The body of a desk punch (100,000 a year) holds a sheet's corner over a die, carries a lever that swings 6°, and takes 260 N on the die's nose or 200 N where the lever lands. In mm from the floor under the sheet's corner, y rearward and z up, the sheet's edges follow y = -|x| at z 21; the 1.2 thick die, nose radius 10, has 3.7 holes at (±7.6, -16.5) and an M3 × 16 countersunk screw with nut at (0, -14.1), and shifts 0.3 each way before clamping; the lever's stubs, tapering from 5 to 4, start at x ±42 on the axis y -36, z 7.5. The blade's back needs a stop 39.6 from that axis, an 8 mm spring round a 5.5 post stands at (0, 8.3, 12.3), leaning 10° forward, 2.1 above a 7.5 stop collar, and a 1.6 cover clips in at (±14, -8.5, 11.5). Where the lever lands, at the end of its stroke, its underside is an arc of radius 247.6 about y -54.4, z -217.3.

Everything meets in this body, so it is one ABS moulding, hollow from below, mostly with 2 mm walls.

- **Sheet and die:** two guides at a right angle stand beside a recess that keeps the die 0.1 mm under the deck. Pegs of 3.1 mm in its 3.7 mm holes allow the 0.3 mm of shift. The screw's hole gives 0.4 mm all round, so the screw moves too.
- **Hinge:** the side walls are 3 mm thick, with tapered slots for the stubs. Play is 0.1 mm each way in height but 0.5 mm fore and aft, because two heels, not the hinge, must place the blade.
- **Loads:** a walled chute and two ribs carry the die's nose down towards the rim. The heels' tops follow the lever's underside at the end of its stroke and take the 200 N.
- **Stop:** the collar's face is moulded square to the leaning post, which passes through a 6 mm wide slot.

The part in CadQuery (millimetres):

```python
"""Base."""

from math import hypot, radians, sqrt, tan
import cadquery as cq

WALL = 2
DRAFT = 1
RIB = 1.2
STOUT_RIB = 1.6
LEAN = tan(radians(DRAFT))
DECK_Z, DECK_ROUND, CORNER_ROUND = 21, 1.2, 0.5
SIDE_X, SIDE_Y, SIDE_WALL = 41.2, -41.5, 3
WAVE_MIDDLE, WAVE_TURN = (0, -44.4), (10, -45)
GUIDE_T, GUIDE_FRONT, GUIDE_END, GUIDE_ROUND = 2.8, -40.7, 19.4, 0.7
GUIDE_TOP = [(-42, 27.4), (-30, 26.8), (-15, 24.4)]  # y, z
EAR_X, EAR_Z = 44, 16.8
GROOVE_H, GROOVE_DEEP = 4, 0.5
OVAL_Y, OVAL_A, OVAL_B, OVAL_DEEP = -32.4, 9.1, 5.9, 0.4
PLINTH_Z, PLINTH_CORNER = 11.5, 10.4  # low part behind the guides
TAIL_Y, TAIL_R, TAIL_BLEND = 7.7, 8.5, 115
SEAT_BACK = 0.7  # the die overhangs its seat
CHUTE_W, CHUTE_L, CHUTE_Y, CHUTE_TOP, CHUTE_ROUND = 17, 19.5, 2.8, 18, 1  # its walls lead the offcuts down and carry the die's nose
BOSS_D, BOSS_Z, RIB_Z, WALLS_Z = 8, 10.5, 14, 2  # under the die
HEEL_X, HEEL_T, HEEL_END, HEEL_LEAD = 4.7, 2.7, 10.5, 0.4  # two heels take the blade's thrust, and the pad lands on them
HINGE_Y, HINGE_Z = -36, 7.5
STUB_X, STUB_D, STUB_L, STUB_TAPER = 42, 5, 3.5, 8  # tapered pivots
SOCKET_PLAY, SOCKET_FLOAT = 0.1, 0.5  # each way, in height and fore and aft: the sockets hold the lever down, and the heels place it
CUT_R, STEEL_T = 10, 1.2
FACE_Z = DECK_Z - 0.1  # die, pegs and screw stay under the deck, so that the sheet doesn't catch
CENTRE_Y, DIE_Z = -CUT_R * sqrt(2), FACE_Z - STEEL_T
DIE_FRONT, BOW_X, BOW_Y = -19, 11.4, -22
DIE_PLAY = 0.3  # the setting: the die and its screw shift so far each way until the nut clamps them
PEG_X, PEG_Y, PEG_D = 7.6, -16.5, 3.1
BOLT_D = 3
SINK_D = 6.3
BOLT_PLAY = DIE_PLAY + 0.1
TILT, SWING = 10, 6  # slope of the blade at rest, and the lever's stroke
CROWN_R, CROWN_AT, TOP_T = 250, (-34, -223), 2.4
BLADE_Z, BLADE_X = 9.4, 18.9
BLADE_REAR = 38.5
HEEL_PLAY = 0.01
SPRING_Y = 44.5
SPRING_Z = -3
POST_Z = -5.1
SLOT_L = 6.8
SLOT_W = 6
COLLAR_D = 7.5
COVER_T = 1.6
COVER_Z = 0.2
LIP_T = 1.2
CLIP_X = 14
CLIP_Y = -8.5
CLIP_SLOT = (8.4, 2)
LEVER_AT = cq.Location((0, HINGE_Y, HINGE_Z), (1, 0, 0), TILT)
SPRING_AT = LEVER_AT * cq.Location((0, SPRING_Y, SPRING_Z))
STOP_AT = LEVER_AT * cq.Location((0, SPRING_Y, POST_Z), (1, 0, 0), 180)
HEEL_R = hypot(BLADE_REAR, BLADE_Z) + HEEL_PLAY


def pair(x, y=0):
    return [(x, y), (-x, y)]


def level(z):
    """A level workplane at the height z."""
    return cq.Workplane("XY", origin=(0, 0, z))


def hung(plan, root, tip, draft=DRAFT):
    """Ribs or bosses that grow downward from the height root to the height tip."""
    down = cq.Plane((0, 0, root), (-1, 0, 0), (0, 0, -1))
    return cq.Workplane(down).placeSketch(plan).extrude(root - tip, taper=draft)


def vee(corner, radius=0, grow=0, reach=60):
    """All that lies in front of a square V with a rounded nose, grown by so much."""
    y = corner + grow * sqrt(2)
    plan = cq.Sketch().polygon([(0, y), (-reach, y - reach), (reach, y - reach), (0, y)])
    if radius:
        plan = plan.vertices(">Y").fillet(radius + grow).reset()
    return plan.wires().val()


def nose(grow=0):
    """The sheet as it is cut, and so the die's edge."""
    return vee(0, CUT_R, grow)


def footprint(inset=0):
    """The base's outline on the floor: wavy front, short sides, plinth and tail."""
    trough = cq.Edge.makeTangentArc(cq.Vector(*WAVE_MIDDLE), cq.Vector(1, 0), cq.Vector(*WAVE_TURN))
    crest = cq.Edge.makeTangentArc(cq.Vector(*WAVE_TURN), trough.tangentAt(1), cq.Vector(SIDE_X, SIDE_Y))
    x, y, _ = crest.positionAt(0.5).toTuple()
    outline = (
        cq.Workplane("XY")
        .moveTo(-SIDE_X, SIDE_Y)
        .threePointArc((-x, y), (-WAVE_TURN[0], WAVE_TURN[1]))
        .threePointArc(WAVE_MIDDLE, WAVE_TURN)
        .threePointArc((x, y), (SIDE_X, SIDE_Y))
        .lineTo(SIDE_X, PLINTH_CORNER - SIDE_X)
        .lineTo(0, PLINTH_CORNER)
        .lineTo(-SIDE_X, PLINTH_CORNER - SIDE_X)
        .close()
        .val()
    )
    wire = (
        cq.Sketch()
        .face(outline)
        .push([cq.Location((0, TAIL_Y, 0), (0, 0, 1), -90)])
        .circle(TAIL_R)
        .reset()
        .clean()
        .vertices(cq.selectors.BoxSelector((-EAR_X, 0, -1), (EAR_X, TAIL_Y, 1)))
        .fillet(TAIL_BLEND)
        .reset()
        .vertices(cq.selectors.BoxSelector((-EAR_X, HINGE_Y, -1), (EAR_X, -GUIDE_END, 1)))
        .fillet(2 * WALL)
        .reset()
        .wires()
        .val()
    )
    if inset:
        wire = wire.offset2D(-inset, "intersection")[0]
    return wire


def die_bay(grow=0):
    """All that lies between the guides' ends, behind the die's bowed front border."""
    front, side = DIE_FRONT - grow, GUIDE_END + grow
    return (
        cq.Workplane("XY")
        .moveTo(-BOW_X, front)
        .threePointArc((0, BOW_Y - grow), (BOW_X, front))
        .lineTo(side, front)
        .lineTo(side, TAIL_Y)
        .lineTo(-side, TAIL_Y)
        .lineTo(-side, front)
        .close()
        .val()
    )


def behind_deck(inset=0):
    """The air over the plinth."""
    deck = (
        cq.Sketch()
        .face(vee(0, grow=GUIDE_T - inset))
        .face(die_bay(inset), mode="s")
        .face(nose(-SEAT_BACK - inset))
        .clean()
    )
    floor = level(PLINTH_Z - inset)
    air = floor.rect(140, 140).extrude(DECK_Z / 2)
    return air.cut(level(PLINTH_Z - inset).placeSketch(deck).extrude(DECK_Z / 2, taper=DRAFT))


def base_room(wall=WALL):
    """The hollow under the plinth and the deck."""
    plan = cq.Sketch().face(footprint(wall)).rect(2 * (SIDE_X - wall * SIDE_WALL / WALL), 100, mode="i")
    front = cq.selectors.BoxSelector((-SIDE_X, 2 * SIDE_Y, DECK_Z - 2 * wall), (SIDE_X, GUIDE_FRONT, DECK_Z))
    return (
        level(0)
        .placeSketch(plan)
        .extrude(DECK_Z - wall, taper=DRAFT)
        .edges(front)
        .fillet(wall / 4)
        .cut(behind_deck(wall))
        .cut(level(DIE_Z - wall).placeSketch(cq.Sketch().face(die_bay(1.1 * wall))).extrude(WALL))
    )


def guide_walls():
    """Both guides above the ears' undersides; their inner faces meet at a right angle."""
    plan = (
        cq.Sketch()
        .face(vee(0, grow=GUIDE_T))
        .face(vee(0, grow=(PLINTH_Z - DECK_Z) * LEAN), mode="s")
        .push([((GUIDE_END + EAR_X) / 2, GUIDE_FRONT / 2)])
        .rect(EAR_X - GUIDE_END, -GUIDE_FRONT, mode="i")
        .reset()
        .vertices(cq.selectors.NearestToPointSelector((-GUIDE_FRONT, GUIDE_FRONT, 0)))
        .fillet(WALL)
        .reset()
    )
    profile = (
        cq.Workplane("YZ")
        .moveTo(*GUIDE_TOP[0])
        .threePointArc(GUIDE_TOP[1], GUIDE_TOP[2])
        .lineTo(GUIDE_TOP[-1][0], EAR_Z)
        .lineTo(GUIDE_TOP[0][0], EAR_Z)
        .close()
        .extrude(2 * EAR_X)
    )
    guide = level(PLINTH_Z).placeSketch(plan).extrude(DECK_Z, taper=DRAFT).intersect(profile)
    guide = guide.faces("%CYLINDER").edges().sort(lambda e: e.Center().x)[:2].fillet(GUIDE_ROUND)
    return guide.mirror("YZ", union=True)


def chute():
    """The opening for the offcuts, behind the die's nose."""
    return (
        cq.Sketch()
        .push([(0, CHUTE_Y - CUT_R)])
        .rect(CHUTE_W, 2 * CUT_R)
        .reset()
        .face(nose(-SEAT_BACK), mode="s")
        .vertices("<X or >X")
        .fillet(CHUTE_ROUND)
        .reset()
    )


def chute_outside():
    """The outside of the chute's walls, which start in the wall under the die."""
    return (
        cq.Sketch()
        .push([(0, CHUTE_Y + WALL - CHUTE_L / 2)])
        .rect(CHUTE_W + 2 * WALL, CHUTE_L)
        .reset()
        .vertices(">Y")
        .fillet(WALL + CHUTE_ROUND)
        .reset()
    )


def blade_path():
    """All that the blade's back sweeps over the chute as it swings about the hinge."""
    swept = cq.Workplane("YZ", origin=(-BLADE_X, HINGE_Y, HINGE_Z)).circle(HEEL_R).extrude(2 * BLADE_X)
    return swept.intersect(level(CHUTE_TOP).rect(200, 200).extrude(HEEL_R))


def under_plinth():
    """The chute's walls run on down to the cover. With two ribs they carry the die's nose out to the rim."""
    ribs = cq.Sketch().push([(0, CENTRE_Y)]).rect(2 * SIDE_X, STOUT_RIB).reset()
    inside = (
        level(0)
        .center(0, CHUTE_Y + 0.2 - (CHUTE_L + WALL) / 2)
        .rect(CHUTE_W + 0.4, CHUTE_L + WALL)
        .extrude(DECK_Z, taper=DRAFT)
    )
    return hung(chute_outside(), DIE_Z, WALLS_Z).union(hung(ribs, DIE_Z, WALLS_Z, DRAFT / 2)).cut(inside)


def on_plinth():
    """The two heels, the chute's walls that tie them to the die's seat, and the spring's seat between them."""
    heels = (
        level(PLINTH_Z)
        .pushPoints(pair(HEEL_X + HEEL_T / 2, (HEEL_END - WALL) / 2))
        .rect(HEEL_T, HEEL_END + WALL)
        .extrude(DECK_Z, taper=DRAFT / 2)
        .intersect(crown(TOP_T).rotate((0, 0, 0), (1, 0, 0), TILT - SWING).translate((0, HINGE_Y, HINGE_Z)))
        .cut(blade_path())
        .edges("|X")
        .edges(">Z")
        .chamfer(HEEL_LEAD)
    )
    walls = (
        level(PLINTH_Z)
        .placeSketch(chute_outside())
        .extrude(CHUTE_TOP - PLINTH_Z, taper=DRAFT)
        .cut(cq.Workplane("XY").box(2 * HEEL_X + HEEL_T, CHUTE_L, 2 * DECK_Z, centered=(True, False, True)))
    )
    seat = (
        level(PLINTH_Z)
        .center(0, SPRING_AT.toTuple()[0][1])
        .circle(HEEL_X + HEEL_T / 4)
        .extrude(2 * WALL, taper=DRAFT)
        .cut(cq.Workplane(cq.Plane(SPRING_AT)).rect(40, 40).extrude(DECK_Z))
    )
    return [heels, walls, seat]


def sockets():
    """The level slots in the base's sides in which the pivots turn."""
    return (
        cq.Workplane(cq.Plane((STUB_X, HINGE_Y, HINGE_Z), (0, 1, 0), (-1, 0, 0)))
        .slot2D(STUB_D + 2 * SOCKET_FLOAT, STUB_D + 2 * SOCKET_PLAY)
        .extrude(STUB_L + WALL, taper=STUB_TAPER)
        .mirror("YZ", union=True)
    )


def crown(below=0):
    """All that lies under the lever's arched top."""
    return cq.Workplane("YZ", origin=(-60, *CROWN_AT)).circle(CROWN_R - below).extrude(120)


# screw boss under the die, ribbed to the nose and the flanks
boss = cq.Sketch().push([(0, CENTRE_Y)]).circle(BOSS_D / 2).reset()
ribs = (
    cq.Sketch()
    .push([(0, CENTRE_Y)])
    .rect(2 * GUIDE_END, RIB)
    .reset()
    .push([(0, CENTRE_Y + CUT_R / 2)])
    .rect(RIB, CUT_R)
    .reset()
    .clean()
)
room = (
    base_room()
    .cut(hung(boss, DECK_Z, BOSS_Z))
    .cut(hung(ribs, DECK_Z, RIB_Z))
    .cut(under_plinth())
)

recess = (
    level(PLINTH_Z - WALL)
    .center(0, STOP_AT.toTuple()[0][1])
    .circle(COLLAR_D / 2 + 0.3)
    .extrude(2 * WALL, taper=DRAFT)
    .intersect(cq.Workplane(cq.Plane(STOP_AT)).rect(40, 40).extrude(DECK_Z))
)

base = (
    level(0)
    .placeSketch(cq.Sketch().face(footprint()))
    .extrude(DECK_Z, taper=DRAFT)
    .faces(">Z")
    .edges()
    .fillet(DECK_ROUND)
)
upright = cq.selectors.BoxSelector((-EAR_X, SIDE_Y - 1, WALL), (EAR_X, GUIDE_FRONT, PLINTH_Z))
base = base.edges(upright).fillet(CORNER_ROUND)
base = base.cut(behind_deck()).union(guide_walls())

# die seat with its two pegs, and the oval panel
die_seat = cq.Sketch().face(die_bay(DIE_PLAY)).rect(2 * GUIDE_END, 100, mode="i")
base = base.cut(level(DIE_Z).placeSketch(die_seat).extrude(DECK_Z - DIE_Z))
base = base.union(level(DIE_Z).pushPoints(pair(PEG_X, PEG_Y)).circle(PEG_D / 2).extrude(STEEL_T, taper=DRAFT))
base = base.cut(level(DECK_Z).center(0, OVAL_Y).ellipse(OVAL_A, OVAL_B).extrude(-OVAL_DEEP))
for part in on_plinth():
    base = base.union(part)

# hollow, rebate for the cover, face for the stop screw, and the chute
base = base.cut(room)
base = base.cut(level(0).placeSketch(cq.Sketch().face(footprint(LIP_T))).extrude(COVER_Z + COVER_T, taper=DRAFT))
base = base.cut(recess)
base = base.cut(level(PLINTH_Z - WALL).placeSketch(chute()).extrude(CHUTE_TOP - PLINTH_Z + WALL, taper=DRAFT))

# slots for the lever's post and the cover's clips
base = base.cut(
    level(PLINTH_Z - WALL)
    .center(0, SPRING_AT.toTuple()[0][1] + 0.2)
    .slot2D(SLOT_L, SLOT_W, 90)
    .extrude(3 * WALL)
)
base = base.cut(
    level(PLINTH_Z)
    .pushPoints(pair(CLIP_X - CLIP_SLOT[1] / 2, CLIP_Y))
    .rect(CLIP_SLOT[1], CLIP_SLOT[0])
    .extrude(-WALL)
)

# pivot sockets, the grooves by which the arms are prised out of them, and the die screw's hole
base = base.cut(sockets())
base = base.cut(
    cq.Workplane("XY", origin=(0, HINGE_Y - GROOVE_H, HINGE_Z))
    .pushPoints(pair(SIDE_X))
    .box(2 * GROOVE_DEEP, 2 * GROOVE_H, GROOVE_H)
)
base = (
    base.copyWorkplane(level(DIE_Z))
    .pushPoints([(0, CENTRE_Y)])
    .cskHole(BOLT_D + 2 * BOLT_PLAY, SINK_D - 2 * STEEL_T + 2 * BOLT_PLAY, 90, depth=DIE_Z - BOSS_Z)
)

result = base
```
